A box under a robot vacuum's fan leads air from the dust bin up into the fan and carries the fan itself, 195 g. Positions are (forward, left) from the fan's inlet axis, heights from the chassis floor it stands on. The fan's flat plate, 50 x 67.4 mm, has a 32 mm inlet and lies 27.4 high, with screw holes at (-25.4, -26.8), (-25.4, 32.2) and (16.2, 32.2). The chassis has cored holes for ST2.9 screws at (-17, 21) and (-17, -17). Its floor ends 5 ahead of the axis, at the opening in which the brush head moves; whatever reaches further ahead overhangs and must stay above floor level. The bin's wall stands 39.7 to the left; its window spans -21 to 15 forward and 12.8 to 22.8 high, and is met through a foam seal. Room ends 31 behind, 24 ahead and 33 to the right. Suction reaches 40 kPa and flow 16 l/s. We need 200,000 a year.

An open tub, closed by the fan's own plate, needs no lid. I mould it in PBT with 30 per cent glass, which stays stiff under the fan's weight and suction. Walls are 2.6 mm. At 40 kPa a wall 23.4 mm high, taken as free at its top, sees 0.04 x 23.4² / 2 = 11 N mm per millimetre of length, or about 10 MPa.

The rim stops 1.6 mm below the fan's plate. Three bosses carry 4.6 mm posts up through that gap, so the screws pull the plate down on plastic, and a 2 mm rubber gasket between is squeezed by a set amount, to 1.6 mm. The screws pass freely through the posts and bite in the bosses below.

A window of 33 x 10 mm faces the bin, formed by one slide. Two holes in the floor take the chassis screws, which are driven before the fan goes on. The outer bottom edges are rounded, and draft runs toward the floor.

CAD program (FreeCAD, mm):

```python
"""Fan duct. x is forward, y left and z up; the fan's inlet axis stands at (-10, -61), and the chassis floor lies at z = 22.2."""

import math

import FreeCAD as App
import Part
from FreeCAD import Vector

DRAFT, FINE_DRAFT = 1, 0.6  # degrees on moulded walls, and in cored holes
SLOPE, FINE_SLOPE = math.tan(math.radians(DRAFT)), math.tan(math.radians(FINE_DRAFT))
COVE = 1.2
PILOT, CLEAR, BOSS = 2.3, 3.2, 6.2  # thread-forming screws ST2.9
FLOOR_TOP = 22.2
AIR_WINDOW = (-31, 2, 35, 45)
DUCT = (-39.6, 10.4, -92, -24.6)
DUCT_TOP = 48
FAN_Z = 49.6
DUCT_SCREWS, FAN_SCREWS = [(-27, -40), (-27, -78)], [(-35.4, -87.8), (-35.4, -28.8), (6.2, -28.8)]


def rect(x0, x1, y0, y1, r, z):
    """A rectangle with rounded corners at height z."""
    arcs = []
    for x, y, turn in [(x1 - r, y0 + r, -90), (x1 - r, y1 - r, 0), (x0 + r, y1 - r, 90), (x0 + r, y0 + r, 180)]:
        angles = [math.radians(turn + a) for a in (0, 45, 90)]
        arcs.append([Vector(x + r * math.cos(a), y + r * math.sin(a), z) for a in angles])
    edges = []
    for arc, following in zip(arcs, arcs[1:] + arcs[:1]):
        edges.append(Part.Arc(*arc).toShape())
        edges.append(Part.LineSegment(arc[2], following[0]).toShape())
    return Part.Wire(edges)


def draw(x0, x1, y0, y1, r, start, end):
    """Extrudes a rounded rectangle from one level to another; with draft it narrows toward the end."""
    inset = abs(end - start) * SLOPE
    return Part.makeLoft([
        rect(x0, x1, y0, y1, r, start),
        rect(x0 + inset, x1 - inset, y0 + inset, y1 - inset, r - inset, end),
    ], True, True)


def discs(d, spots, start, end):
    return [Part.makeCylinder(d / 2, end - start, Vector(x, y, start)) for x, y in spots]


def pilots(spots, mouth, floor, lead=0.3):
    """Cored holes for thread-forming screws."""
    depth = mouth - floor
    bottom = PILOT / 2 - max(depth - 3, 0) * FINE_SLOPE
    r = bottom + depth * FINE_SLOPE
    profile = Part.Face(Part.makePolygon([
        Vector(0, 0, mouth),
        Vector(r + lead, 0, mouth),
        Vector(r, 0, mouth - lead),
        Vector(bottom, 0, floor),
        Vector(0, 0, floor),
        Vector(0, 0, mouth),
    ]))
    hole = profile.revolve(Vector(0, 0, 0), Vector(0, 0, 1), 360)
    return [hole.translated(Vector(x, y, 0)) for x, y in spots]


def bosses(body, spots, foot, top):
    """Screw bosses that stand on a wall, cored down to it."""
    height = top - foot
    posts = [Part.makeCone(BOSS / 2 + SLOPE * height, BOSS / 2, height, Vector(x, y, foot)) for x, y in spots]
    return body.fuse(posts).removeSplitter().cut(pilots(spots, top, foot))


def at_level(shape, z):
    """Picks the edges that lie flat at this height."""
    return [e for e in shape.Edges if all(abs(v.Z - z) < 0.01 for v in e.Vertexes)]


def hollow(x0, x1, y0, y1, r, mouth, floor):
    """A well with a cove round its floor."""
    well = draw(x0, x1, y0, y1, r, mouth, floor)
    return well.makeFillet(COVE, at_level(well, floor))


x0, x1, y0, y1 = DUCT
duct = draw(*DUCT, 4, DUCT_TOP, FLOOR_TOP)
duct = duct.makeFillet(COVE + 2, at_level(duct, FLOOR_TOP))
duct = duct.cut(hollow(x0 + 2.6, x1 - 2.6, y0 + 2.6, y1 - 2.6, 2, DUCT_TOP, FLOOR_TOP + 2.4))
duct = bosses(duct, FAN_SCREWS, FLOOR_TOP + 2.4, DUCT_TOP)
duct = duct.fuse(discs(4.6, FAN_SCREWS, DUCT_TOP, FAN_Z))  # the fan is screwed down on these, which squeezes its gasket by a fifth
duct = duct.cut(discs(CLEAR, FAN_SCREWS, DUCT_TOP, FAN_Z))
duct = duct.cut(discs(CLEAR, DUCT_SCREWS, FLOOR_TOP, FLOOR_TOP + 2.4))

left, right, low, high = AIR_WINDOW
window = Part.makeBox(right - left, 4.2, high - low, Vector(left, y1 - 3.2, low))
window = window.makeFillet(3, [e for e in window.Edges if abs(e.Length - 4.2) < 0.01])
duct = duct.cut(window)

result = duct.removeSplitter()
Part.show(result)
```
